- Covers the plug and leads on top of a walking robot's left hip. 40 a year.
- Datum: where the hip's pitch and roll axes cross. x outwards, y rearwards, z up.
- Hip housing: top at z 26, outer side at x 23. The corner between them is a 45 degree slope, 22.5 from the roll axis, down to a ledge at z 13. M2 threads square to the slope at (10.5, 7, 21.3) and (10.5, 20, 21.3).
- The plug stands square on the slope at y −2.1. It is 5.4 thick and reaches 26 from the roll axis.
- Two flat leads, 7 × 2.5 each, run rearwards on the slope, one on the other. They must not pull on the plug.
- A loose cap in the housing's top, centred at x −3.5, must stay in.
- A collar 45 across stands 3.5 out of the side, centred at y 19, z 8. A ring 50 across lies on its face.
- A bracket swings past behind y 30, inboard of x 2. At the end of the roll its side also comes down on the housing's inner 45 degree shoulder, 22.5 from the roll axis; it must stop there and not on the hood.
- The body's lower edge is at z 50 with the leg upright.

The hood fills the housing's missing corner. It has curves outside, a rib and two posts inside and almost no load, so it is printed in resin with a 1.6 mm wall and painted.

It reaches from y −6.7, just ahead of the plug, to y 36, and up to z 37. Two 6.4 mm posts stand on the slope, and the screw heads sink into them.

Between the posts a rib 3 mm long ends 26.5 mm from the roll axis. The two leads stack up to 22.5 + 5 = 27.5 mm, so a rib that ended there would only touch them, with no squeeze, and a tug would reach the plug. At 1 mm further in, the rib squeezes the 5 mm stack by a fifth and holds both leads against the slope.

The hood's inner edge lies over the housing's top and keeps the loose cap in. The side is cut out to 45.6 mm round the collar and ends 0.3 mm below the collar's face. Behind y 30, everything inboard of x 2 is cut away for the bracket.

The model, in CadQuery:

```python
"""Hip hood left."""

import math
import cadquery as cq

CLEARANCE = {2: 2.4, 2.5: 2.9, 3: 3.4, 4: 4.5}
COUNTERBORE = {2: 4.4, 2.5: 5.2, 3: 6.2, 4: 8}
GAP = 0.3  # between printed pieces, and beside a rod
LEAD_W, LEAD_D = 7, 2.5  # the legs' flat lead: two silicone cores of 16 AWG and a twisted pair in a braided sleeve
ROLL_FLANGE_Y = 30
HIP_R = 22.5
HIP_SIDE = 23
HIP_TOP = 26
HIP_STEP_Y = -7
HIP_LEDGE = 13
HOOD_TOP, HOOD_REAR, HOOD_WALL, HOOD_SCREWS_Y, HOOD_SCREW_OFFSET, HOOD_SEAT = 37, 36, 1.6, (7, 20), 7.6, 30
HOOD_SETBACK = 1.5  # on its inner flank, so that the bracket stops on the housing
RING_Y = 19
RING_Z = 8
COLLAR_D = 45
COLLAR_T = 3.5
GRIP_L = 3
GRIP_SQUEEZE = 1  # taken from the height of both leads together


def facing(y):
    """The plane at y: its sketch is in x and z, and extrudes toward -y."""
    return cq.Workplane("XZ", origin=(0, y, 0))


def outline(*corners):
    """A polygon; a corner's third number is its radius."""
    points = [c[:2] for c in corners]
    sketch = cq.Sketch().polygon(points + points[:1])
    for corner in corners:
        if len(corner) > 2:
            nearest = cq.selectors.NearestToPointSelector((*corner[:2], 0))
            sketch = sketch.vertices(nearest).fillet(corner[2]).reset()
    return sketch


HIP_SLOPE = HIP_R * math.sqrt(2)  # x + z on the housing's 45 degree shoulders
HOOD_WAY = cq.Plane(origin=(0, 0, 0), xDir=(0, 1, 0), normal=(1, 0, 1))  # local x runs along y, local y up the slope
HOOD_FEET = [(y, HOOD_SCREW_OFFSET) for y in HOOD_SCREWS_Y]


def hip_shoulder():
    """The outer top corner, which the hood fills."""
    return outline(
        (HIP_SLOPE - 2 * HIP_TOP, 2 * HIP_TOP),
        (HIP_SLOPE - HIP_LEDGE, HIP_LEDGE, 5.5),
        (2 * HIP_SIDE, HIP_LEDGE),
        (2 * HIP_SIDE, 2 * HIP_TOP),
    )


def hood_skin(inset):
    side, top = HIP_SIDE + COLLAR_T - GAP - inset, HOOD_TOP - inset
    rise, front = HIP_SLOPE - (inset + HOOD_SETBACK) * math.sqrt(2), HIP_STEP_Y + GAP + inset
    section = outline((side, 0), (side, top, 15 - inset), (top - rise, top, 8 - inset), (-rise, 0))
    profile = outline(
        (front, 0),
        (HOOD_REAR + 1, 0),
        (HOOD_REAR + 1, top - 7),
        (HOOD_REAR - 7, top + 1),
        (10, top + 1, 20),
        (front, HIP_TOP + 2 - inset),
    )
    return (
        facing(HOOD_REAR).placeSketch(section).extrude(HOOD_REAR - front)
        .intersect(cq.Workplane("YZ").placeSketch(profile).extrude(2 * HIP_SIDE, both=True))
    )


def make_hip_hood_left():
    """Covers the plug and leads, and keeps the loose cap in the housing's top."""
    skin = hood_skin(0)
    shoulder = cq.Workplane(HOOD_WAY).workplane(offset=HIP_R)
    posts = shoulder.pushPoints(HOOD_FEET).circle(6.4 / 2).extrude(20)

    # squeezes both leads, one on the other, on the housing's shoulder
    grip_y = sum(HOOD_SCREWS_Y) / 2
    grip_x = (HIP_R - HOOD_SCREW_OFFSET) / math.sqrt(2)
    low, high = -HIP_R, LEAD_W / 2 + GAP
    leads = (
        cq.Workplane(HOOD_WAY)
        .center(grip_y, (low + high) / 2)
        .rect(2 * GRIP_L, high - low)
        .extrude(HIP_R + 2 * LEAD_D - GRIP_SQUEEZE)
    )
    grip = (
        cq.Workplane(origin=(grip_x, grip_y, HIP_LEDGE))
        .box(HIP_SIDE - GAP - grip_x, GRIP_L, HOOD_TOP - HIP_LEDGE, centered=(False, True, False))
        .cut(leads)
    )

    hood = skin.cut(hood_skin(HOOD_WALL)).union(posts).union(grip).intersect(skin)

    housing = (
        cq.Workplane()
        .box(4 * HIP_SIDE, 2 * HOOD_REAR, HIP_TOP + 0.1, centered=(True, True, False))
        .cut(facing(HOOD_REAR).placeSketch(hip_shoulder()).extrude(2 * HOOD_REAR))
    )
    ledge = cq.Workplane().box(2 * HIP_SIDE, 4 * HOOD_REAR, HIP_LEDGE + GAP, centered=(False, True, False))
    collar = (
        cq.Workplane("YZ", origin=(HIP_SIDE - 0.1, RING_Y, RING_Z))
        .circle(COLLAR_D / 2 + GAP)
        .extrude(2 * COLLAR_T)
    )
    bracket = (
        cq.Workplane(origin=(-2 * HIP_SIDE, ROLL_FLANGE_Y, 0))
        .box(2 * HIP_SIDE + 2, 2 * HOOD_REAR - ROLL_FLANGE_Y, HOOD_TOP, centered=False)
    )  # passes the bracket
    hood = hood.cut(housing).cut(ledge).cut(collar).cut(bracket)

    screws = shoulder.pushPoints(HOOD_FEET).circle(CLEARANCE[2] / 2).extrude(HOOD_SEAT - HIP_R + 1)
    heads = (
        cq.Workplane(HOOD_WAY)
        .workplane(offset=HOOD_SEAT + 1)
        .pushPoints(HOOD_FEET)
        .circle(COUNTERBORE[2] / 2)
        .extrude(8)
    )
    return hood.cut(screws).cut(heads)


result = make_hip_hood_left()
```
